After an encoder's plug has been pushed in through a window in the motor's cover, the window has to be shut again. It measures 4.8 x 11.2 mm with 1.6 mm corner radii, and the plug's back lies 4 mm below the cover's outer face. Nine cores, 0.8 mm across and side by side at 1 mm pitch, leave the plug through the middle of the window. The closure keeps dust out at up to 95 °C, and must come out by hand when the lead is replaced. 50,000 motors a year need one each.

A soft plug that holds by its own squeeze needs no screw and comes out by hand. Silicone stays elastic at 95 °C, and it is moulded to shape.

The outline follows the window but is 0.15 mm larger on every side, 5.1 x 11.5 mm. The length is 4 mm, so the grommet fills the window from the outer face down to the plug's back. Its inner edge is chamfered by 0.3 mm to start it into the window.

Nine separate holes at 1 mm pitch would leave webs of only 0.2 mm, which would tear. One slot, 8.8 x 0.8 mm, takes all nine cores in their row instead. The small gaps between round cores are filled with sealant.

The model, in CadQuery:

```python
"""Core grommet. Shuts the cover's window behind the plug; sealant lies between its nine cores."""

import cadquery as cq

SQUARE = 40
LEAD_IN = 0.3
GROMMET_SQUEEZE = 0.15
SOCKET_X = 13.5
SOCKET_PITCH = 1
BOARD_PLUG_L = 2.5
WINDOW = (4.8, 11.2, 1.6)
CORE_GROMMET_L = SQUARE / 2 - SOCKET_X - BOARD_PLUG_L  # fills the window, down to the plug's back
SIGNAL_CORE_D = 0.8

slot = (
    cq.Workplane("XY")
    .slot2D(8 * SOCKET_PITCH + SIGNAL_CORE_D, SIGNAL_CORE_D, 90)
    .extrude(-CORE_GROMMET_L)
)

grommet = (
    cq.Workplane("XY")
    .rect(WINDOW[0] + 2 * GROMMET_SQUEEZE, WINDOW[1] + 2 * GROMMET_SQUEEZE)
    .extrude(-CORE_GROMMET_L)
    .edges("|Z")
    .fillet(WINDOW[2] + GROMMET_SQUEEZE)
    .faces("<Z")
    .edges()
    .chamfer(LEAD_IN)
    .cut(slot)
)

result = grommet
```
